Conveyor pallets run against the side of this rod, up to 2.4 million times a year, with 1,900 N near its tip. Heights are from the shoulder that carries the piston, with the rod raised.

- Tip: between 102 and 106 mm.
- Bush, 25 mm bore: 16.2 to 51.2 mm.
- Rod seal, 25 mm: 10 to 14 mm.
- Piston's guide ring: -14 mm.

Below the shoulder sit a 2 mm plate and a 6 mm piston web, both bored 14 mm and sealed by an O-ring, then a 2 mm washer and an M10 x 1.25 nut 8.4 mm high. The plate's bore has a 0.6 mm chamfer at the shoulder. The plate's rim and its bumper stand round the rod up to 2.5 mm, and are in place when the nut is tightened. Nothing may pass -20 mm. The nut is tightened to 15 N m, and the rod must be held meanwhile without marking its sliding surface. It enters seal and bush tip first. The air is unoiled. We build 5,000 a year.

The blow bends the rod most at the middle of the bush: 1,900 N x 69 mm = 131 N m, or 85 MPa at 25 mm diameter. C45 carries that for millions of blows. The shank is induction hardened against dents, ground to 24.93 mm and hard chromed to size for the seal.

It is 104.5 mm long above the shoulder. A 30 degree chamfer, 2 mm long, leads the tip through the seal.

The 13.96 mm stud is 7.5 mm long, half a millimetre short of plate and web together, so the nut clamps them and not the stud. A relief of 8.2 mm follows, then the thread, which ends at -19.7 mm. The shoulder's root has a 0.6 mm radius.

Two flats, 21 mm apart, take the holding jaws. They end at 9 mm, 1 mm below the seal with the rod raised, and never pass it.

CAD program (build123d, mm):

```python
"""Rod."""

from math import radians, tan
from build123d import *

LEAD = 0.5
BODY_H = 86
ROD_D, ROD_PROUD = 25, 50
ROD_GROUND_D = ROD_D - 0.07  # f7 once it carries 20 microns of chrome
TIP_L, TIP_ANGLE = 2, 30
TIP_IN = TIP_L * tan(radians(TIP_ANGLE))
STUD_D, STUD_PLAY, STUD_L, ROOT_R = 14, 0.04, 7.5, 0.6
NUT_D = 10
STUD_RELIEF_D, STUD_RELIEF_W, STUD_END = 8.2, 2.5, 19.7
ROD_FLATS, ROD_FLATS_L = 21, 9  # below the rod seal, for jaws 6 thick that hold the rod against the nut
COLLAR_H = 28
SPIGOT_L = 24
BUMPER_T = 2.5
COLLAR_TOP = BODY_H + COLLAR_H
TIP_Z = COLLAR_TOP + ROD_PROUD
BORE_TOP = BODY_H - SPIGOT_L
SHOULDER_Z = BORE_TOP - BUMPER_T
ROD_L = TIP_Z - SHOULDER_Z


def half_section(*corners):
    """The half section of a round piece about Z, from its corners as (diameter, z)."""
    with BuildSketch(Plane.XZ) as section:
        with BuildLine():
            Polyline([(d / 2, z) for d, z in corners], close=True)
        make_face()
    return section.sketch


def rims(part, *places):
    """The circular edges about Z at the given (diameter, z)."""
    circles = part.edges().filter_by(GeomType.CIRCLE)
    return [e for e in circles for d, z in places if abs(e.radius - d / 2) < 1e-4 and (e.arc_center - Vector(0, 0, z)).length < 1e-4]


stud_d, thread_top = STUD_D - STUD_PLAY, -STUD_L - STUD_RELIEF_W
with BuildPart() as rod:
    revolve(half_section(
        (0, -STUD_END), (NUT_D, -STUD_END), (NUT_D, thread_top), (STUD_RELIEF_D, thread_top), (STUD_RELIEF_D, -STUD_L),
        (stud_d, -STUD_L), (stud_d, 0), (ROD_GROUND_D, 0), (ROD_GROUND_D, ROD_L - TIP_L), (ROD_GROUND_D - 2 * TIP_IN, ROD_L), (0, ROD_L),
    ), Axis.Z)
    chamfer(rims(rod, (NUT_D, -STUD_END)), (NUT_D - STUD_RELIEF_D) / 2)
    chamfer(rims(rod, (stud_d, -STUD_L), (ROD_GROUND_D, 0)), LEAD)
    fillet(rims(rod, (stud_d, 0)), ROOT_R)
    with BuildSketch(), PolarLocations(ROD_FLATS / 2, 2):
        Rectangle(ROD_D, ROD_D, align=(Align.MIN, Align.CENTER))
    extrude(amount=ROD_FLATS_L, mode=Mode.SUBTRACT)

result = rod.part
```
